A camera column hangs in a gimbal and must stay upright with the power off, but without its bottom piece it is top-heavy by 1.34 kg m when the camera is raised. Design that bottom piece, 40 a year: its underside is 610 mm below the pivot, it must stay within 90 mm across, and a moving cross piece comes down to 91 mm above the underside, where fingers need at least 25 mm. It also carries the lift actuator, a 38 mm tube with an M8 thread 20 mm deep in its end, that stands on the axis 63 mm above the underside and pushes with 300 N, and it closes two bent shells that form a hexagon 66 mm inside and 70 mm outside, starting 42 mm up, with one M4 screw in each face at 54 mm, centred front and back, 7 mm off centre toward them elsewhere.

Weight low down is the job, so this is solid S235 steel. It comes to 2.4 kg with its centre 30 mm above the underside: 2.38 × 0.580 = 1.38 kg m, just over the 1.34 needed. Aluminium of the same shape would give 0.47.

The lower 42 mm is an 82 mm round, which covers the shells' corners at about 80 mm. Above it a 66 mm hexagon, 24 mm high, fits inside the shells and has an M4 thread in each face. The top ends at 66 mm, leaving the 25 mm for fingers with nothing to spare, so the foot can't grow taller.

A recess 38.25 mm across and 3 mm deep centres the actuator. An M8 × 70 screw comes up from below and grips 16 mm of its thread, with its head sunk in a 9 mm pocket. Most of this is lathe work; the hexagon is milled afterwards.

The part in CadQuery (millimetres):

```python
"""Column foot."""

import math
import cadquery as cq

COLUMN_AF = 66
COLUMN_CORNER = 2.5
SHELL_T = 2
SHELL_GAP = 11
COLUMN_Z, FOOT_D, FOOT_SHOULDER, FOOT_H, FOOT_POCKET, FOOT_SEAT = 300, 82, 42, 66, (15, 9), (38.25, 3)
FOOT_SCREW_Z = 354
PITCH = {4: 0.7}
CLEAR = {8: 9}


def tapped(body, m, depth, plane):
    """A blind thread, with the tapping drill two pitches deeper."""
    drill = round(m - PITCH[m], 1)
    return (
        body.copyWorkplane(cq.Workplane(plane))
        .pushPoints([(0, 0)])
        .cboreHole(drill, m, depth, depth + 2 * PITCH[m])
    )


SHELL_FRONT = COLUMN_AF / 2 + SHELL_T
SHELL_FACE = 2 * SHELL_FRONT / math.sqrt(3)
SHELL_EDGE = (SHELL_FACE / 2 + (SHELL_FRONT - SHELL_GAP - 1) / math.sqrt(3), -SHELL_GAP - 1)
SHELL_LINE = [(-SHELL_EDGE[0], SHELL_EDGE[1]), (-SHELL_FACE / 2, -SHELL_FRONT), (SHELL_FACE / 2, -SHELL_FRONT), SHELL_EDGE]

column_hexagon = (
    cq.Workplane("XY", origin=(0, 0, FOOT_SHOULDER))
    .polygon(6, 2 * COLUMN_AF / math.sqrt(3))
    .extrude(FOOT_H - FOOT_SHOULDER)
    .edges("|Z")
    .fillet(COLUMN_CORNER)
)

# counterweight: the column is bottom-heavy over the whole lift, and hangs upright without power
foot = (
    cq.Workplane("XY")
    .circle(FOOT_D / 2)
    .extrude(FOOT_SHOULDER)
    .union(column_hexagon)
    .faces(">Z")
    .workplane(origin=(0, 0, 0))
    .cboreHole(CLEAR[8], *FOOT_SEAT)
    .faces("<Z")
    .workplane(origin=(0, 0, 0))
    .hole(*FOOT_POCKET)
)

for a, b in zip(SHELL_LINE, SHELL_LINE[1:]):
    # The middle of the side from a to b of an anticlockwise outline; out looks out
    out = cq.Vector(b[1] - a[1], a[0] - b[0], 0).normalized()
    place = cq.Vector((a[0] + b[0]) / 2, (a[1] + b[1]) / 2, 0) - out * SHELL_T
    for side in (1, -1):
        origin = place * side + cq.Vector(0, 0, FOOT_SCREW_Z - COLUMN_Z)
        foot = tapped(foot, 4, 10, cq.Plane(origin=origin, xDir=(0, 0, 1), normal=out * side))

result = foot
```
